- Needed: the removable floor of a drone's electronics bay, which also carries the battery below it. 100 a year.
- Datum: centre of the bay, x across, y along.
- The opening above is 56 mm wide for 28 mm each way from the centre, then narrows to 26 mm at y = ±77.
- Threaded M3 posts stand at (±35, ±26) and (±16.7, ±84.5).
- Propeller tips sweep past at the hatch's own level, 76.2 mm from (±103, ±79).
- Battery: 45 mm wide, 560 g, strapped against the underside. Two straps, 16 x 1.2 mm, pass up through the hatch and over it at y = ±20.5. At full thrust without a camera, the pack pulls with 25 N.
- A cover over each strap, inside the bay, takes M2 screws at x = 0 and ±20.2, 13.8 mm to each side of the strap's centre line. Nothing hard may stand proud against the battery.

The pack's 25 N spreads over four strap passages, about 6 N each, so 2 mm phenolic laminate is enough, and it is routed without tooling.

The plan is 71 x 170 mm without its screw ears and 79 x 178 mm over them. The body laps the opening by 7.5 mm at the sides and 8 mm at the ends. Arcs of 83.5 mm radius hold it back from the rotors. Ears of 4.5 mm radius carry the eight screws, and the nearest of them clears the blade tips by 5.5 mm.

Each strap slot is 3 x 19.5 mm and centred 24 mm out, so its inner edge lies in line with the battery's side. The strap then runs straight up the flank and draws the pack tight. Slot corners are rounded to 1.1 mm.

The twelve M2 holes are countersunk on the battery side, 1 mm deep in the 2 mm sheet, to keep heads off the cells.

The model, in FreeCAD:

```python
"""Hatch, drawn upside down: the face at z = 2 is the battery side, which faces down on the drone."""

import math

import FreeCAD as App
import Part
from FreeCAD import Vector

PLATE_T = 2
M2_HOLE = 2.2
M3_HOLE = 3.2
MOTOR_X, MOTOR_Y = 103, 79
CORNERS = [(-1, -1), (1, -1), (1, 1), (-1, 1)]
SIDES = (-1, 1)
BAY_POSTS = [(35, 26), (16.7, 84.5)]
HATCH_R, HATCH_EAR_R = 83.5, 4.5
STRAP_Y = 20.5
STRAP_SLOT_X = 24
STRAP_SLOT = (3, 19.5)
GUIDE_SCREWS = (20.2, 27.6)
M2_SINK_D = 4.2


def four(*points):
    """Each point in all four quarters."""
    return [(a * x, b * y) for x, y in points for a, b in CORNERS]


BAY_SCREWS = four(*BAY_POSTS)
GUIDE_HOLES = [(i * GUIDE_SCREWS[0], s * GUIDE_SCREWS[1] / 2) for i in (-1, 0, 1) for s in SIDES]
HATCH_GUIDE_SCREWS = [(x, y + s * STRAP_Y) for s in SIDES for x, y in GUIDE_HOLES]


def toward(centre, point, radius):
    """The point at the radius from the centre, on the way to another point."""
    return centre + (point - centre).normalize() * radius


def meet(c1, r1, c2, r2):
    """Where two circles cross, on the left of the way from c1 to c2."""
    way = c2 - c1
    d = way.Length
    along = (d**2 + r1**2 - r2**2) / (2 * d)
    way.normalize()
    return c1 + way * along + Vector(-way.y, way.x, 0) * math.sqrt(r1**2 - along**2)


def waisted(size, radius, bosses, rounding):
    """The bay's plan: a rectangle that the four rotor circles cut into, with a round at each post and rounded corners."""
    x, y = size[0] / 2, size[1] / 2
    motor = Vector(MOTOR_X, MOTOR_Y, 0)
    side_post, end_post = [Vector(px, py, 0) for px, py in BAY_POSTS]
    reach = bosses + rounding

    # Centres of the corner roundings in one quarter, from the long side to the end
    c1 = Vector(x + rounding, side_post.y - math.sqrt(reach**2 - (x + rounding - side_post.x)**2), 0)
    c2 = meet(side_post, reach, motor, radius - rounding)
    c3 = meet(motor, radius - rounding, end_post, reach)
    c4 = Vector(end_post.x - math.sqrt(reach**2 - (y + rounding - end_post.y)**2), y + rounding, 0)

    # Points where the arcs touch
    p = [
        Vector(x, c1.y, 0),
        toward(side_post, c1, bosses),
        toward(side_post, c2, bosses),
        toward(motor, c2, radius),
        toward(motor, c3, radius),
        toward(end_post, c3, bosses),
        toward(end_post, c4, bosses),
        Vector(c4.x, y, 0),
    ]
    middles = [
        toward(c1, (p[0] + p[1]) * 0.5, rounding),
        side_post + Vector(bosses, 0, 0),
        toward(c2, (p[2] + p[3]) * 0.5, rounding),
        toward(motor, (p[3] + p[4]) * 0.5, radius),
        toward(c3, (p[4] + p[5]) * 0.5, rounding),
        end_post + Vector(0, bosses, 0),
        toward(c4, (p[6] + p[7]) * 0.5, rounding),
    ]
    arcs = list(zip(p, middles, p[1:]))

    # Counterclockwise, each quarter followed by the straight edge to the next
    edges = []
    for a, b in CORNERS:
        if a == b:
            quarter = arcs
            line = Vector(a * c4.x, b * y, 0), Vector(-a * c4.x, b * y, 0)
        else:
            quarter = [arc[::-1] for arc in reversed(arcs)]
            line = Vector(a * x, b * c1.y, 0), Vector(a * x, -b * c1.y, 0)
        for arc in quarter:
            edges.append(Part.Arc(*[Vector(a * v.x, b * v.y, 0) for v in arc]).toShape())
        edges.append(Part.LineSegment(*line).toShape())
    return Part.Face(Part.Wire(edges))


def make_hatch():
    plan = waisted((2 * BAY_POSTS[0][0] + 1, 2 * BAY_POSTS[1][1] + 1), HATCH_R, HATCH_EAR_R, 3)
    hatch = plan.extrude(Vector(0, 0, PLATE_T))

    cuts = [Part.makeCylinder(M3_HOLE / 2, PLATE_T, Vector(x, y, 0)) for x, y in BAY_SCREWS]

    width, length = STRAP_SLOT
    slot = Part.makeBox(width, length, PLATE_T, Vector(-width / 2, -length / 2, 0))
    slot = slot.makeFillet(1.1, [e for e in slot.Edges if e.BoundBox.ZLength > PLATE_T / 2])
    cuts += [slot.translated(Vector(x, y, 0)) for x, y in four((STRAP_SLOT_X, STRAP_Y))]

    # 90 degree countersinks: as deep as they are wider than the hole, per side
    sink = (M2_SINK_D - M2_HOLE) / 2
    for x, y in HATCH_GUIDE_SCREWS:
        cuts.append(Part.makeCylinder(M2_HOLE / 2, PLATE_T, Vector(x, y, 0)))
        cuts.append(Part.makeCone(M2_HOLE / 2, M2_SINK_D / 2, sink, Vector(x, y, PLATE_T - sink)))

    return hatch.cut(cuts)


result = make_hatch()
Part.show(result)
```
